This spindle carries a clipless mountain bike pedal on its crank. Positions are in mm along its axis from the middle of the cleat, positive toward the crank.
- Crank: face at 55, thread 9/16 inch x 20, right hand, 12 deep; fitted with an 8 mm hexagon key from behind.
- Plain bush, 12 bore, from 18 to 28; seal lips on the same diameter from 30 to 33.
- Needle bearing, 7 bore, from -7 to 2, running directly on the spindle.
- Ball bearing, 5 bore, from -14 to -9. Its inner ring is clamped by an M4 lock nut 5 long; the end cap leaves room as far as -21.
- The pedal body's bore is 9.5 from -9 to -7.4 and 12.5 from 3 to 18.
- Load: 1,200 N down at 0 without yielding, and 1,500 N in a static test.
- Mud and salt water outside the seal.
- 10,000 a year.

Everything slides on from the outer end, so the seats grow toward the crank: M4 tip, 5 mm seat, 7 mm needle track, a taper, then the 12 mm journal. The taper follows the rising bending moment and avoids a sharp step.

The needles need a hard track and the crank end a tough core, so I take 16MnCr5, case hardened and ground, with nickel plate against salt. It is cold forged with its 8 mm socket, and the crank thread is rolled.

Bending peaks just inside the crank. The thread relief there is 12.5 mm across with 1 mm corner radii, and 1,500 x 56.5 / 192 mm³ gives 442 MPa, below a core yield of about 600. The socket is 8 mm deep and stops 1.5 mm short of the relief, which stays solid. An 18 mm collar seats on the crank, and the 13 mm shank flares into it over 8 mm.

The journal is ground to 11.95 mm to leave room for the plating. The 5 mm seat and the 7 mm needle track have no such room, and nickel would flake under the needles. So the spindle is masked from its tip to 3 when it is plated; that stretch lies in grease behind the seal.

CAD program (FreeCAD, mm):

```python
"""Spindle."""

import math

import FreeCAD as App
import Part
from FreeCAD import Vector

NECK_END = 32
BALL_BORE = 5
BALL_L = 5
BALL_Y = -14
NEEDLE_BORE = 7
BUSH_BORE = 12
CRANK = 55
CRANK_D = 14.2
CRANK_L = 12
COLLAR_D, COLLAR_L, SHANK_D, FLARE_L, RELIEF_D, RELIEF_L, RELIEF_R = 18, 2, 13, 8, 12.5, 2.5, 1
CRANK_KEY, CRANK_KEY_DEPTH = 8.1, 8  # socket for an 8 mm key
JOURNAL_D, TAPER = BUSH_BORE - 0.05, (3, 17)  # as ground; 12 f7 when plated
TIP = -20.2
TIP_D = 4
TIP_RELIEF_D = 3.1
TIP_RELIEF_L = 1.1


def spindle_profile():
    """Radius and place along the spindle: threaded tip, ball bearing's seat, journals, flare to the collar, end of the crank thread."""
    tip, seat, needle, bush, shank = (d / 2 for d in (TIP_D, BALL_BORE, NEEDLE_BORE, JOURNAL_D, SHANK_D))
    start, shoulder, collar, end = BALL_Y + TIP_RELIEF_L, BALL_Y + BALL_L, CRANK - COLLAR_L, CRANK + CRANK_L
    return ([(tip - 0.4, TIP), (tip, TIP + 0.4)],
            [(seat - 0.3, start), (seat, start + 0.3), (seat, shoulder)],
            [(needle - 0.3, shoulder), (needle, shoulder + 0.8), (needle, TAPER[0]), (bush, TAPER[1]), (bush, NECK_END + 1.5)],
            [(shank, NECK_END + 3), (shank, collar - FLARE_L), (COLLAR_D / 2, collar)],
            [(CRANK_D / 2, end - 1), (CRANK_D / 2 - 1, end)])


def lines(*points):
    """Straight edges through points given as radius and height."""
    return Part.makePolygon([Vector(r, 0, z) for r, z in points]).Edges


def tangent_arc(start, direction, end):
    """Arc that leaves start along the unit direction and runs to end."""
    start, direction, end = (Vector(r, 0, z) for r, z in (start, direction, end))
    chord = end - start
    to_middle = direction + chord * (1 / chord.Length)
    middle = start + to_middle * (chord.Length ** 2 / 2 / to_middle.dot(chord))
    return Part.Arc(start, middle, end).toShape()


tip, seat, journals, shank, stud_end = spindle_profile()
relief = [(TIP_D / 2, seat[0][1] - TIP_RELIEF_L), (TIP_RELIEF_D / 2, seat[0][1] - TIP_RELIEF_L), (TIP_RELIEF_D / 2, seat[0][1])]

# threaded tip, bearing seats and journals
neck = lines((0, TIP), *tip, *relief, *seat, *journals, shank[0])

# the relief's upper round runs out at the thread's diameter
runout = RELIEF_D / 2 + RELIEF_R - CRANK_D / 2
relief_end = CRANK + RELIEF_L - RELIEF_R + math.sqrt(RELIEF_R ** 2 - runout ** 2)

# shank, flare, collar and crank stud
crank_end = [
    *lines(shank[0], shank[1]),
    tangent_arc(shank[1], (0, 1), shank[2]),
    *lines(shank[2], (COLLAR_D / 2, CRANK), (RELIEF_D / 2 + RELIEF_R, CRANK)),
    # the bending is greatest here, so the relief is rounded
    tangent_arc((RELIEF_D / 2 + RELIEF_R, CRANK), (-1, 0), (RELIEF_D / 2, CRANK + RELIEF_R)),
    *lines((RELIEF_D / 2, CRANK + RELIEF_R), (RELIEF_D / 2, CRANK + RELIEF_L - RELIEF_R)),
    tangent_arc((RELIEF_D / 2, CRANK + RELIEF_L - RELIEF_R), (0, 1), (CRANK_D / 2, relief_end)),
    *lines((CRANK_D / 2, relief_end), *stud_end, (0, CRANK + CRANK_L)),
]

axis = lines((0, CRANK + CRANK_L), (0, TIP))
profile = Part.Face(Part.Wire([*neck, *crank_end, *axis]))
spindle = profile.revolve(Vector(0, 0, 0), Vector(0, 0, 1), 360)

corner = CRANK_KEY / 2 / math.cos(math.pi / 6)
hexagon = [
    Vector(corner * math.cos(i * math.pi / 3), corner * math.sin(i * math.pi / 3), CRANK + CRANK_L)
    for i in range(6)
]
socket = Part.Face(Part.makePolygon([*hexagon, hexagon[0]])).extrude(Vector(0, 0, -CRANK_KEY_DEPTH))

result = spindle.cut(socket)
Part.show(result)
```
